The elbow of a vacuum wafer arm turns on a fixed post. All heights are from the face that the post stands on, at the bottom of a 34 mm bore, 5 mm deep.

From below come four M4 screws on a 25 mm circle at 45 degrees and a 4 mm dowel at 12.5 mm radius, which sets the hand's heading. The rotating sleeve has three 12 x 24 x 6 mm bearings; its stack runs from 6.5 to 54.5 mm. On top sits a fixed belt pulley, 17.5 mm long, on a 4 x 4 x 10 mm key in line with the dowel. An M5 screw with a 15 mm washer clamps the stack.

Loads: 13 N m of tilt from arm and load, 1 kN of belt pull at 22 mm, 150 N at 66.5 mm, and 2 N m of torque on the pulley. Pressure 1 Pa. We need 150 each year.

Everything above hangs on a 12 mm journal, because that is the bearings' bore. If all loads bend it the same way, its root sees 13 + 15.5 + 9 = 37.5 N m. The section modulus is 170 mm³, so the stress is about 220 MPa. That is close to the yield of common soft stainless. I use 420 bar, bought quenched and tempered, with 600 MPa yield.

It is turned with journal, collar and flange in one chucking, so the journal stands square to the flange. The flange, 34 x 5 mm, fills the bore and holds the M4 threads. A 15 mm collar, 1.5 mm high, carries the lowest inner ring and keeps the sleeve off the flange.

The journal ends 0.5 mm below the top of the stack, so the washer clamps bearings and pulley, not the post. The keyway is 2.5 mm deep and leaves 1 mm over the M5 thread, enough for 2 N m.

The model, in CadQuery:

```python
"""Elbow post."""

import math
import cadquery as cq

PITCH = {3: 0.5, 4: 0.7, 5: 0.8, 6: 1.0}  # ISO metric coarse
SLIP = 0.04
GRIP = 0.02
DRILL_POINT = 0.3  # of a 118 degree drill, times its diameter
LIGHT_BELT = 9
BELT_PLAY = 0.5
B6901 = (12, 24, 6)

WIDE_KEY = (4, 10, 2.5)  # a square parallel key, DIN 6885 A: width, length, depth in the shaft


def polar(radius, angle):
    return radius * math.cos(math.radians(angle)), radius * math.sin(math.radians(angle))


def circle_of(diameter, count, start=0):
    return [polar(diameter / 2, start + 360 * k / count) for k in range(count)]


LINK_GAP = 3
COVER_THICK = 3
UPPER_HEIGHT = 44
FORE_LEDGE = 15
FORE_Z = UPPER_HEIGHT + COVER_THICK + LINK_GAP
POST_D, POST_FLANGE, POST_COLLAR, POST_SCREWS, POST_DOWEL = B6901[0], (34, 5), (15, 1.5), circle_of(25, 4, 45), (12.5, 0)
POST_FOOT = POST_FLANGE[1] + POST_COLLAR[1]
ELBOW_POST_Z = 6
SLEEVE_Z = ELBOW_POST_Z + POST_FOOT
FORE_FACE = 10.5
FORE_BELT_Z = FORE_Z + FORE_LEDGE + 7.5
ELBOW_SPAN = 48
SMALL_RIM = (36.5, 1.5)
ELBOW_HUB = FORE_BELT_Z - LIGHT_BELT / 2 - BELT_PLAY - SMALL_RIM[1] - SLEEVE_Z - ELBOW_SPAN
PULLEY_LENGTH = ELBOW_HUB + SMALL_RIM[1] + FORE_FACE
POST_SHORT = 0.5  # a post ends under its washer, so that the screw clamps the bearings
SHAFT_LENGTH = ELBOW_SPAN + PULLEY_LENGTH - POST_SHORT
POST_LENGTH = POST_FOOT + SHAFT_LENGTH
ELBOW_KEY_Z = POST_FOOT + ELBOW_SPAN + PULLEY_LENGTH / 2 + 0.5
EDGE = 0.4

# flange, with the post screws and the post dowel
post = (
    cq.Workplane("XY")
    .circle((POST_FLANGE[0] - SLIP / 2) / 2)
    .extrude(POST_FLANGE[1])
    .edges("%CIRCLE")
    .chamfer(EDGE)
    .faces(">Z")
    .workplane(origin=(0, 0, POST_FLANGE[1]))
    .pushPoints(POST_SCREWS)
    .hole(4)
    .faces(">Z")
    .workplane(origin=(0, 0, POST_FLANGE[1]))
    .pushPoints([POST_DOWEL])
    .hole(4 - GRIP)
)

# collar and shaft
collar = (
    cq.Workplane("XY", origin=(0, 0, POST_FLANGE[1]))
    .circle(POST_COLLAR[0] / 2)
    .extrude(POST_COLLAR[1])
    .faces(">Z")
    .edges()
    .chamfer(EDGE)
)
shaft = (
    cq.Workplane("XY", origin=(0, 0, POST_FOOT))
    .circle(POST_D / 2)
    .extrude(SHAFT_LENGTH)
    .faces(">Z")
    .edges()
    .chamfer(EDGE)
)
post = post.union(collar).union(shaft)

# closed keyway
key_width, key_length, key_depth = WIDE_KEY
keyway = (
    cq.Workplane("YZ", origin=(POST_D / 2, 0, ELBOW_KEY_Z))
    .slot2D(key_length, key_width, 90)
    .extrude(-key_depth)
)

# clamp screw
thread, depth = 5, 10
pilot = round(thread - PITCH[thread], 1)
pilot_depth = depth + 2 * PITCH[thread]
clamp_screw = (
    cq.Workplane("XZ", origin=(0, 0, POST_LENGTH))
    .polyline([
        (0, 0),
        (thread / 2, 0),
        (thread / 2, -depth),
        (pilot / 2, -depth),
        (pilot / 2, -pilot_depth),
        (0, -pilot_depth - DRILL_POINT * pilot),
    ])
    .close()
    .revolve(360, (0, 0), (0, 1))
)

result = post.cut(keyway).cut(clamp_screw)
```
